The pilots of a simulator look into a large concave mirror, which makes a nearby picture appear distant. Two of these pieces are needed in each cab, 12 a year; they meet edge to edge straight ahead.

- Datum: a vertical axis, with heights from the hall floor.
- The viewing point is at height 4,390, 156 behind the axis.
- From there the picture must reach from 25° below the horizon to 10° above it, and 75° to each side.
- Mounting blocks touch the back of the mirror on a sphere of radius 2,850, centred on the axis at height 5,560. They stand 20°, 50° and 90° from straight ahead, at heights of about 3,445, 4,130 and 4,855.
- The cab accelerates upward at 5 m/s².
- Room is dark, dry and air-conditioned.

Each piece is a quarter turn of a spherical shell, so two cover 90° to either side. A half turn would lift off its plug too, drawn along the vertical axis, since the whole shell lies below the sphere's centre and has at least 9° of draft that way. But it would be 5.6 m long, where a quarter turn is about 4 m.

The lowest sight line ahead meets the mirror at about z = 3,440 and the highest at about 4,900. I run the shell from 3,350 to 5,100, which keeps the trimmed edges out of the picture.

The back has the blocks' radius of 2,850. With a wall of 13 the reflecting face has 2,837. ABS is formed over a polished plug, polished again and silvered with a spray gun, since the piece is about 4 m long.

It weighs about 107 kg. At 14.8 m/s² its nine blocks carry roughly 180 N each, which bonding takes without screws through the face.

How true the formed surface stays is the open question, to be tested on the first pair.

The part in CadQuery (millimetres):

```python
"""Mirror."""

import math
import cadquery as cq

ZONES = 16
MIRROR_WALL = 13
MIRROR_R, MIRROR_CENTRE, MIRROR_Z = 2850, 5560, (3350, 5100)


def polar(r, angle):
    return r * math.cos(math.radians(angle)), r * math.sin(math.radians(angle))


def sphere_line(radius, z0, z1, centre):
    """The meridian of a sphere, as the ends and middles of its zones."""
    low, high = (math.degrees(math.asin((z - centre) / radius)) for z in (z0, z1))
    step = (high - low) / (2 * ZONES)
    points = [polar(radius, low + n * step) for n in range(2 * ZONES + 1)]
    return [(x, centre + z) for x, z in points]


def arcs(profile, points):
    for middle, end in zip(points[1::2], points[2::2]):
        profile = profile.threePointArc(middle, end)
    return profile


def quadrant(outer, inner):
    """A quarter turn of the wall between two meridians; each sphere is kept as several zones of the one true surface."""
    profile = arcs(cq.Workplane("XZ").moveTo(*outer[0]), outer)
    profile = arcs(profile.lineTo(*inner[-1]), inner[::-1])
    return profile.close().revolve(90, (0, 0), (0, 1), clean=False)


result = quadrant(*(sphere_line(MIRROR_R - inset, *MIRROR_Z, centre=MIRROR_CENTRE) for inset in (0, MIRROR_WALL)))
```
